Job: carry one end of the shaft that lowers two planting discs into the sand. Two are fitted per robot, so twenty a year.

The shaft's axis is the datum. The shaft is 12 mm thick and turns by about 48 degrees in a dry flanged bush, 14 mm outside and 5 mm long under its 20 mm flange. The piece hangs on the side face of a horizontal 20 mm slotted profile for M5, whose slot is 131 mm above the datum. On that same face another plate ends 21 mm in front of the datum.

Loads at the shaft: 370 N up or down if one disc jams and the lift stalls. If one disc snags while the tracks pull, 160 N rearward. Sand blows over everything, and nobody will oil it.

I start from the bush: it is 5 mm long, so a 5 mm plate supports all of it. The piece is laser-cut from 5052, and the 14 mm seat is reamed for the press fit.

At the rail the plate is 38 mm wide, which leaves 2 mm to its neighbour. It narrows to 29 mm at the shaft. Two M5 holes, 22 mm apart, keep it from swinging on the rail.

A slot 92 × 18 mm lightens the middle and leaves two legs. Their narrowest point is 6.6 mm. In a snag each leg takes 80 N over half its 74 mm: 80 × 37/36 = 82 MPa. The shaft lies 67.5 mm below the legs' middle, and the legs are 26 mm apart, so the snag also pulls one and pushes the other by 160 × 67.5/26 = 415 N. On 33 mm² that is 13 MPa more. The sum, 95 MPa, is about half of the alloy's yield. The stalled lift adds only a few MPa.

The rail screws are the weak point. A snag puts 160 × 131/22 = 950 N on each, so the joint may slip. That needs a pull test.

CAD program (CadQuery, mm):

```python
"""Hanger. About the lift shaft."""

import cadquery as cq

PROFILE, HALF = 20, 10
CLEAR = {3: 3.4, 4: 4.5, 5: 5.5, 6: 6.6, 8: 8.4}
TOP_Z = 246
FRAME_TOP = TOP_Z + HALF
PIVOT = (-150, 115)
LIFT_SHAFT_D = 12
HANGER_T = 5
HANGER_W = 38
HANGER_SCREW = 11
LIFT_BUSH = (LIFT_SHAFT_D, 14, 20, HANGER_T)


def outline(points, radius=0):
    """A polygon with rounded corners."""
    shape = cq.Sketch().polygon([*points, points[0]])
    if radius:
        shape = shape.vertices().fillet(radius).reset()
    return shape


top, w = FRAME_TOP - PIVOT[1], HANGER_W / 2
profile = (
    outline([(-14, -14), (14, -14), (w, top - PROFILE), (w, top), (-w, top), (-w, top - PROFILE)], 6)
    .circle(LIFT_BUSH[1] / 2, mode="s")
    .reset()
    .push([(s * HANGER_SCREW, top - HALF) for s in (-1, 1)])
    .circle(CLEAR[5] / 2, mode="s")
    .reset()
    .push([(0, top / 2 - 3)])
    .slot(92 - 18, 18, 90, mode="s")
    .reset()
)

result = cq.Workplane("XY").placeSketch(profile).extrude(HANGER_T)
```
